- Bright cap on the hub of a toy quadcopter's propeller. It hides the screw that a customer undoes to change the propeller.
- Datum: the hub's flat top, 8.4 mm across, on the rotor's axis.
- The hub has a cup 5.5 mm deep and 6.2 mm in diameter.
- Two ledges in the cup come in to a radius of 2.75 mm. Each spans 100 degrees, and they face each other. Their undersides begin 4.7 mm below the datum and slope down outward at 40 degrees.
- The screw's head stands in the middle of the cup's floor, 2.7 mm across and 1.2 mm high.
- Two notches in the hub's rim, 3 mm wide, let a fingernail in.
- It is pushed in by hand at any angle, holds at 8,500 rpm, and must come out and go back many times.
- It has to run true and look like polished metal.
- Yearly need: 400,000.

Four legs solve the "any angle" demand: they stand every 90 degrees, and each ledge spans 100, so each ledge always holds at least one. Four equal legs also keep the cap in balance.

A leg is 0.7 mm wide at its tip, 1.05 mm thick and 5.4 mm long. Its barb reaches a radius of 2.95 mm and so catches 0.2 mm under the ledge. Snapping in strains the leg by about 1.5 × 1.05 × 0.2 / 5² = 1.3 %, which ABS takes repeatedly. The barb's upper side slopes at 40 degrees like the ledge, so a fingernail's pull bends the leg in and frees it. At a mean width of 0.8 mm and 2,300 MPa for ABS, that takes about 2300 × 0.8 × 1.05³ × 0.2 / (4 × 5³) = 0.85 N a leg. The two legs that always catch so hold with about 2 × 0.85 / tan 40° = 2 N, over a thousand times the weight of this 0.13 g cap. Inside, the legs clear the screw's head.

The dome is 7.8 mm across and 4 mm high, hollow to save mass and to guard against sink marks, since bright plating shows every dip. A plain round hollow inside the legs, 1.6 mm in radius, would leave a wall of 1.1 mm at the crown but 2.3 mm at the rim. So the hollow follows the dome at an even 1.5 mm, and the legs run up into it as ribs. The mould's core draws out between them, so their sides have 0.7 degrees of draft: they widen from 0.7 mm at the tip to 0.9 mm at the dome, 60 % of the wall. Legs 1.7 mm wide would be thicker than the wall, and would mark it. Their strain does not depend on their width. I injection mould it in ABS because that plastic plates well. The legs are masked during plating, so that they stay flexible.

CAD program (OpenSCAD, mm):

```openscad
// Spinner. A hollow dome on four legs, whose barbs find the cup's wide lugs at any angle. A leg is strained 1.25% as it snaps. The rim lies at z = 0.

$fn = 96;

DOME_WALL = 1.5;  // even from crown to rim, against sink marks
DRAFT = 0.7;
ROOT_R = 0.3;  // of inside corners
PLAY = 0.1;
LUG_R = 2.75;
SPINNER_D = 7.8;
SPINNER_H = 4;
// the spinner's legs; their draft widens them from LEG_W at the tip to 0.9 at the dome
LEGS = 4;
LEG_W = 0.7;
LEG_L = 5.4;
LEG_T = 1.05;
// their barbs catch 0.2 under the lugs
LEG_BARB = 0.3;
CATCH_H = 4.7;
CATCH_ANGLE = 40;
EPS = 0.01;

r = SPINNER_D / 2;
neck = LUG_R - PLAY;
bead = neck + LEG_BARB;
core = neck - LEG_T;
waist = SPINNER_H - r;
hollow = r - DOME_WALL;
ramp = [for (radius = [neck, bead]) [radius, -CATCH_H + (LUG_R - radius) * tan(CATCH_ANGLE)]];

// Points of a quarter arc or less, both ends included
function arc(centre, radius, start, end, steps = $fn / 4) =
    [for (i = [0:steps])
        let (a = start + (end - start) * i / steps)
        centre + radius * [cos(a), sin(a)]];

// All that the core takes out: the room between and inside the legs, which run up into the hollow as ribs
module room() {
    height = LEG_L + SPINNER_H;
    intersection() {
        translate([0, 0, -LEG_L - EPS]) {
            for (i = [0:LEGS - 1])
                rotate([0, 0, i * 360 / LEGS])
                    translate([(LEG_W + r) / 2, (LEG_W + r) / 2, 0])
                        linear_extrude(height = height, scale = 1 - 2 * height * tan(DRAFT) / r)
                            square(r, center = true);
            cylinder(h = height, r1 = core + 0.05, r2 = core - 0.05);
        }
        // Above the rim it ends at the dome's even wall
        rotate_extrude()
            polygon(concat(
                [[0, -2 * r], [2 * r, -2 * r], [2 * r, 0], [hollow, 0]],
                arc([0, waist], hollow, 0, 90)
            ));
    }
}

module body() {
    rotate_extrude()
        polygon(concat(
            [[r, 0]],
            arc([neck + ROOT_R, -ROOT_R], ROOT_R, 90, 180),
            ramp,
            [[bead, ramp[1][1] - 0.1], [neck, -LEG_L], [0, -LEG_L]],
            arc([0, waist], r, 90, 0)
        ));
}

difference() {
    body();
    room();
}
```
